Shaft of a 2.9 kW servo motor, 3000 r/min at most. Stations are in mm from the mounting face, positive towards the load.
- Output: 35 (+0.01/0) across, from a shoulder at 3 to 79; key 10 x 8 x 60 centred at 45; M12 thread, 25 deep.
- Lip seal for a 45 shaft, -0.3 to -8.3, pushed on from the front.
- Front bearing: bore 45, from -11 to -30, pressed on from the front, fixed both ways.
- Rotor core: bore 50, from -36 to -86, key 8 x 7 x 50, with a 2 mm balance ring at each end; fitted from the rear.
- Rear bearing: bore 30, 16 wide, front face at -99.
- Encoder hub: bore 10, seated at -118, held by an M4 screw and clocked by a 2 mm pin at radius 7, in line with both keys.
- Loads: 1470 N radial at 45, 490 N axial, 45.1 N m.
- 10,000 a year.

Apart from the keys, everything is round and fitted from one end or the other, so the shaft steps down both ways from a 56 mm collar between front bearing and core. It is turned from C45 bar, which can be hardened where the seal runs, and its seats are ground.

The highest bending stress is in the 34.4 mm relief at the output shoulder: 1470 N x 42 mm gives 15 MPa, and peak torque adds 5.6 MPa of shear. C45 carries that easily.

Bearing seats are 0.012 mm over their bores and the core's seat 0.04, for press fits. The seal's land is 44.95 mm, so the bearing slides over it without scoring it. A 30 degree cone from 41.5 mm leads the lip on. A circlip groove, 42.5 mm across, holds the bearing against the collar.

Reliefs 0.3 mm deep let the wheel reach the shoulders. The one at the core is only 1 mm wide, which leaves 1 mm of seat to centre the front balance ring.

The part in CadQuery (millimetres):

```python
"""Shaft."""

import math
import cadquery as cq

LEAD = 0.5  # lead-in chamfers
PIN_GRIP = 0.03  # off the width and length of the keyways
PIN_SUNK = 4
PIN_HOLE = 1.985
SEAL_LAND_D = 44.95
SEAL_LEAD_D, SEAL_LEAD_L, SEAL_LEAD_BLEND = 41.5, 3, 2  # the seal land's 30 degree lead-in for the lip, to ISO 6194-1
FRONT_BEARING = (45, 85, 19)  # 6209
REAR_BEARING = (30, 62, 16)  # 6206
FRONT_BEARING_Z, REAR_BEARING_Z = -11, -99  # front faces
KEEPER_Z = FRONT_BEARING_Z - FRONT_BEARING[2]
CLIP_SLOT = 1.85
CLIP_GROOVE = 42.5
M4_THREAD, M4_DRILL = 7.5, 9.5
SHEET_T, SHEETS = 0.5, 100
STACK = SHEET_T * SHEETS
STACK_FRONT_Z = -36
STACK_REAR_Z = STACK_FRONT_Z - STACK
SHAFT_END_Z, SHAFT_END_D, SHAFT_SHOULDER_Z = 79, 35.005, 3  # 35 +0.01/0
KEY, KEY_DEEP, KEY_Z = (10, 8, 60), 5, 45  # DIN 6885 A
END_TAP, END_THREAD, END_DRILL = 12, 25, 31
COLLAR_D, CORE_D, REAR_SHOULDER_D, NECK_D, STUB_D = 56, 50, 37, 20, 10
BEARING_GRIP, CORE_GRIP = 0.012, 0.04  # k6 and a press fit, on the diameter
CORE_KEY = (8, 7, STACK)
CORE_KEY_DEEP = 4
RELIEF_W, RELIEF_CUT = 2, 0.3  # grinding reliefs
CORE_RELIEF_W = 1  # leaves a land that centres the front balance ring
BALANCE_T = 2
COLLAR_Z = STACK_FRONT_Z + BALANCE_T
NECK_Z = REAR_BEARING_Z - REAR_BEARING[2] - 1
HUB_Z, STUB_L, HUB_PIN_R = -118, 10, 7


def tan(degrees):
    return math.tan(math.radians(degrees))


def turned(points):
    """A round piece about the z axis, through (radius, z)."""
    return cq.Workplane("XZ").polyline(points).close().revolve(360, (0, 0, 0), (0, 1, 0))


def blind_hole(d, thread, drill, pitch):
    """A tapped hole below z = 0: centre, thread at its major diameter, core hole and drill point."""
    core = round(d - pitch + 0.01, 1) / 2
    return turned([
        (0, 0),
        (d / 2 + LEAD, 0),
        (d / 2, -LEAD / tan(30)),
        (d / 2, -thread),
        (core, -thread),
        (core, -drill),
        (0, -drill - core * tan(20)),
    ])


def shaft_steps():
    """From the output end back: diameter, front station, rear station, whether it is a ground seat."""
    core_end = STACK_REAR_Z - BALANCE_T - 1
    return [
        (SHAFT_END_D, SHAFT_END_Z, SHAFT_SHOULDER_Z, True),
        (FRONT_BEARING[0] + BEARING_GRIP, SHAFT_SHOULDER_Z, KEEPER_Z, True),
        (COLLAR_D, KEEPER_Z, COLLAR_Z, False),
        (CORE_D + CORE_GRIP, COLLAR_Z, core_end, True),
        (REAR_SHOULDER_D, core_end, REAR_BEARING_Z, False),
        (REAR_BEARING[0] + BEARING_GRIP, REAR_BEARING_Z, NECK_Z, True),
        (NECK_D, NECK_Z, HUB_Z, False),
        (STUB_D - 0.01, HUB_Z, HUB_Z - STUB_L, True),
    ]


def relief_width(shoulder):
    return CORE_RELIEF_W if shoulder == COLLAR_Z else RELIEF_W


def seal_land():
    """The lead-in cone behind the output shoulder and the land that the lip runs on, as (radius, z)."""
    return [(SEAL_LEAD_D / 2, SHAFT_SHOULDER_Z), (SEAL_LAND_D / 2, SHAFT_SHOULDER_Z - SEAL_LEAD_L), (SEAL_LAND_D / 2, FRONT_BEARING_Z)]


def keyways():
    """Each key, the height of its keyway's floor and its middle station."""
    return [(KEY, round(SHAFT_END_D) / 2 - KEY_DEEP, KEY_Z), (CORE_KEY, CORE_D / 2 - CORE_KEY_DEEP, STACK_FRONT_Z - STACK / 2)]


points = []
for d, front, rear, ground in shaft_steps():
    r = d / 2
    free, shoulder, way = (front, rear, -1) if front > KEEPER_Z else (rear, front, 1)
    step = [(r - LEAD, free), (r, free + way * LEAD)]
    if ground:
        relief = shoulder - way * relief_width(shoulder)
        step += [(r, relief), (r - RELIEF_CUT, relief), (r - RELIEF_CUT, shoulder)]
    else:
        step += [(r, shoulder)]
    points += step if way < 0 else step[::-1]
shaft = turned([(0, SHAFT_END_Z), *points, (0, HUB_Z - STUB_L)])

# circlip groove
groove = (
    cq.Workplane("XY", origin=(0, 0, FRONT_BEARING_Z))
    .circle(COLLAR_D / 2)
    .circle(CLIP_GROOVE / 2)
    .extrude(CLIP_SLOT)
)
shaft = shaft.cut(groove)

# seal land, with a rounded edge to its lead-in
shaft = shaft.cut(turned([*seal_land(), (COLLAR_D / 2, FRONT_BEARING_Z), (COLLAR_D / 2, SHAFT_SHOULDER_Z)]))
shaft = (
    shaft.edges()
    .filter(lambda e: e.geomType() == "CIRCLE" and abs(e.Center().z - (SHAFT_SHOULDER_Z - SEAL_LEAD_L)) < 0.01)
    .fillet(SEAL_LEAD_BLEND)
)

pin_hole = cq.Workplane("XY", origin=(0, HUB_PIN_R, HUB_Z)).circle(PIN_HOLE / 2).extrude(PIN_SUNK)
shaft = shaft.cut(pin_hole)

for (width, _, length), y, z in keyways():
    floor = cq.Plane(origin=(0, y, z), xDir=(1, 0, 0), normal=(0, 1, 0))
    keyway = cq.Workplane(floor).slot2D(length - PIN_GRIP, width - PIN_GRIP, 90).extrude(width)
    shaft = shaft.cut(keyway)

end_hole = blind_hole(END_TAP, END_THREAD, END_DRILL, 1.8).translate((0, 0, SHAFT_END_Z))
stub_hole = (
    blind_hole(4, M4_THREAD + 1, M4_DRILL + 2, 0.7)
    .rotate((0, 0, 0), (1, 0, 0), 180)
    .translate((0, 0, HUB_Z - STUB_L))
)
shaft = shaft.cut(end_hole).cut(stub_hole)

result = shaft
```
